This part closes the back of a clear, water-filled ring toy, which also lies on it. Positions are from the centre of its inner face, x right and y up.

- Front shell, clear ABS: rim 155 × 66 mm, corners R10.5, wall 1.8; cross walls 1 mm thick at x = ±51. Rim and cross walls carry pointed weld ridges 0.4 mm high, which melt against this part's flat inner face. Locate the rim, and seal rim and cross walls for good. Jets leave 1.3 mm slots at the cross walls' feet.
- Two ABS pegs at (±21, −10.5), which must stand upright: tenon 3 high, 3.4 wide below and 2.6 above, 1.25 long, plus up to 0.5 of gate stub. Their shoulders sit 1 mm off the inner face.
- Filling at (42, 27), closed by a soft plug: head 6 × 0.9, stem 4.3 × 2.0, then a 4.6 barb. No air may lodge there. Only an adult with a tool may lift the plug.
- A 0.1 mm picture film on the dry side.
- 0.2 bar inside; 300,000 a year.

Clear ABS, injection-moulded, matches the shell, so rim and cross walls can be welded ultrasonically in one shot. A border 2 mm wide and 1.2 mm high runs right over the seam. The horn bears on it, and on the plate behind each cross wall. The toy lies on the border, and the film sits protected inside it.

On the wet side a 0.9 mm lip locates the rim with 0.25 mm of play. It breaks for 9 mm at each cross wall, clear of the wall and the slot.

The peg sockets are blind, so they cannot leak. Each is 1.8 mm deep from a 1 mm boss, which leaves a 1 mm floor and 0.55 mm under the tenon for the gate stub. The pocket is narrower at the top, so a peg fits only upright.

The fill neck stands outside, which leaves the 4 mm hole flush inside, with nowhere for air to lodge. A well 1.1 mm deep sinks the 0.9 mm plug head by 0.2 mm, and a 1.5 mm notch admits a small screwdriver.

CAD program (FreeCAD, mm):

```python
"""Back plate."""

import math

import FreeCAD as App
import Part
from FreeCAD import Vector

LENGTH = 155
HEIGHT = 66
CORNER = 10.5
WALL = 1.8
DRAFT = 1
ROOT = 0.5
GROOVE_X = 51
BORDER_W, BORDER_H = 2, 1.2  # round the back: the welding horn bears on it, and the toy lies on it
LIP_PLAY, LIP_W, LIP_H, LIP_BREAK = 0.25, 0.9, 1.2, 9  # it breaks off at the partitions
PEG_X, PEG_Y = 21, -10.5
TENON = 3
TENON_TAPER = 0.4
CEMENT = 0.05
SOCKET_D, SOCKET_H, SOCKET_DEPTH = 6.6, 1, 1.8  # deeper than the tenon is long: a pocket for the vestige of the peg's gate
FILL_X, FILL_Y = 42, 27
FILL_D, FILL_MOUTH, NECK_D, WELL_D, WELL_H = 4, 4.8, 8, 6.2, 1.1  # the neck stands outside, so that it traps no air
NOTCH = 1.5  # a small screwdriver lifts the plug here, to top up


def pair(x, y=0):
    """The left and the right one of two places."""
    return [(-x, y), (x, y)]


def lean(height, angle):
    """How far a drafted wall moves sideways over its height."""
    return height * math.tan(math.radians(angle))


def outline(inset, z):
    x, y = LENGTH / 2 - CORNER, HEIGHT / 2 - CORNER
    centres = [(x, y), (-x, y), (-x, -y), (x, -y)]
    arcs = [
        Part.makeCircle(CORNER - inset, Vector(cx, cy, z), Vector(0, 0, 1), 90 * i, 90 * (i + 1))
        for i, (cx, cy) in enumerate(centres)
    ]
    edges = []
    for i, arc in enumerate(arcs):
        following = arcs[(i + 1) % 4]
        edges += [arc, Part.makeLine(arc.Vertexes[-1].Point, following.Vertexes[0].Point)]
    return Part.Wire(edges)


def block(bottom, top, z, height):
    """A drafted block, from its insets at the bottom and at the top."""
    return Part.makeLoft([outline(bottom, z), outline(top, z + height)], True, True)


def tenons(play=0):
    half = TENON / 2 + play
    wide, narrow = half + TENON_TAPER / 2, half - TENON_TAPER / 2
    points = [(-wide, -half), (wide, -half), (narrow, half), (-narrow, half), (-wide, -half)]
    return [
        Part.Face(Part.makePolygon([Vector(x + px, y + py, SOCKET_H) for px, py in points]))
        for x, y in pair(PEG_X, PEG_Y)
    ]


# Lid, with its border outside and its lip inside
rear = -WALL - BORDER_H
plate = block(lean(-rear, DRAFT), 0, rear, -rear)
back = min(plate.Faces, key=lambda f: f.CenterOfMass.z)
plate = plate.makeFillet(ROOT, back.Edges)
recess = block(BORDER_W, BORDER_W + lean(BORDER_H, 2 * DRAFT), rear, BORDER_H)

slope = lean(LIP_H, 2 * DRAFT)
outer = WALL + LIP_PLAY
inner = outer + LIP_W
lip = block(outer, outer + slope, 0, LIP_H).cut(block(inner, inner - slope, 0, LIP_H))
for x, _ in pair(GROOVE_X):
    half = LIP_BREAK / 2
    points = [
        (x - half, 0),
        (x + half, 0),
        (x + half + slope, LIP_H),
        (x - half - slope, LIP_H),
        (x - half, 0),
    ]
    gap = Part.Face(Part.makePolygon([Vector(px, -HEIGHT / 2, pz) for px, pz in points]))
    lip = lip.cut(gap.extrude(Vector(0, HEIGHT, 0)))
plate = plate.cut(recess).fuse(lip)

# Blind sockets for the pegs
sockets = [
    Part.makeCone(SOCKET_D / 2, SOCKET_D / 2 - lean(SOCKET_H, DRAFT), SOCKET_H, Vector(x, y, 0))
    for x, y in pair(PEG_X, PEG_Y)
]
plate = plate.multiFuse(sockets).removeSplitter()
roots = [
    e
    for e in plate.Edges
    if abs(e.CenterOfMass.x) < PEG_X + 1
    and abs(e.CenterOfMass.y - PEG_Y) < 1
    and abs(e.CenterOfMass.z) < 0.1
]
plate = plate.makeFillet(ROOT, roots)
for tenon in tenons(CEMENT):
    plate = plate.cut(tenon.extrude(Vector(0, 0, -SOCKET_DEPTH)))

# Fill neck, joined to the border and level with it: a well for the plug's head, a notch in its wall, and a lead-in to the hole
bridge = (HEIGHT - BORDER_W) / 2 - FILL_Y
centre = Vector(FILL_X, FILL_Y, rear)
neck = Part.makeCylinder(NECK_D / 2, BORDER_H, centre).fuse(
    Part.makeBox(NECK_D, bridge, BORDER_H, centre - Vector(NECK_D / 2, 0, 0))
)
well = Part.makeCylinder(WELL_D / 2, WELL_H, centre).fuse(
    Part.makeBox(NECK_D, NOTCH, WELL_H, centre - Vector(NECK_D, NOTCH / 2, 0))
)
floor = centre + Vector(0, 0, WELL_H)
hole = Part.makeCylinder(FILL_D / 2, WALL + BORDER_H, floor)
mouth = Part.makeCone(FILL_MOUTH / 2, 0, FILL_MOUTH / 2 / math.tan(math.radians(70 / 2)), floor)
plate = plate.fuse(neck).removeSplitter().cut(well).cut(hole).cut(mouth)

result = plate.removeSplitter()
Part.show(result)
```
